Behind the flat cover of a camera housing on a farm cart, a seal must keep hosed water out of the camera's pocket (IP65). Measured along the housing's face from its inner edge line, the seal's recess starts at 11 mm with a half-round end, is 31 mm high and 1.4 mm deep, and runs out open at 129 mm; within it lies the pocket, a slot 112 mm long and 26 mm high with round ends, centred at 70 mm. The cover rests on metal beside the recess as far as 110 mm, the seal has to stay in place when the cover is off, and 800 are needed a year.

Metal stops beside most of the recess set the gap to 1.4 mm. I choose closed-cell foam 2 mm thick, which is squeezed by 30%: enough to follow a painted sheet cover, without bending it.

The room is narrow. The ring follows the pocket exactly on the inside and stays 0.2 mm clear of the recess's long sides, which leaves a band of 2.3 mm above and below, 2.5 mm at the inner end and 3 mm at the outer. The inner end is rounded to suit the recess, and the outer corners have 3 mm radii.

A band so thin would shift if it lay loose, so the foam is self-adhesive and stays on the housing when the cover comes off. A rule die cuts ring and opening together; at 800 a year that is cheaper than moulding, and one shape serves every face.

CAD program (CadQuery, mm):

```python
"""Pod gasket."""

import cadquery as cq

POD_L = 129
POD_END_H = 31
POCKET_S = 70
POCKET_L = 112
POCKET_H = 26
GASKET_T = 2
GASKET_FROM = 11

edge = POD_END_H / 2 - 0.2
start = GASKET_FROM + 0.5

pocket = (
    cq.Workplane("XY", origin=(POCKET_S, 0, 0))
    .slot2D(POCKET_L, POCKET_H)
    .extrude(GASKET_T)
)

gasket = (
    cq.Workplane("XY", origin=(start, 0, 0))
    .box(POD_L - start, 2 * edge, GASKET_T, centered=(False, True, False))
    .edges("|Z").edges("<X").fillet(15)
    .edges("|Z").edges(">X").fillet(3)
    .cut(pocket)
)

result = gasket
```
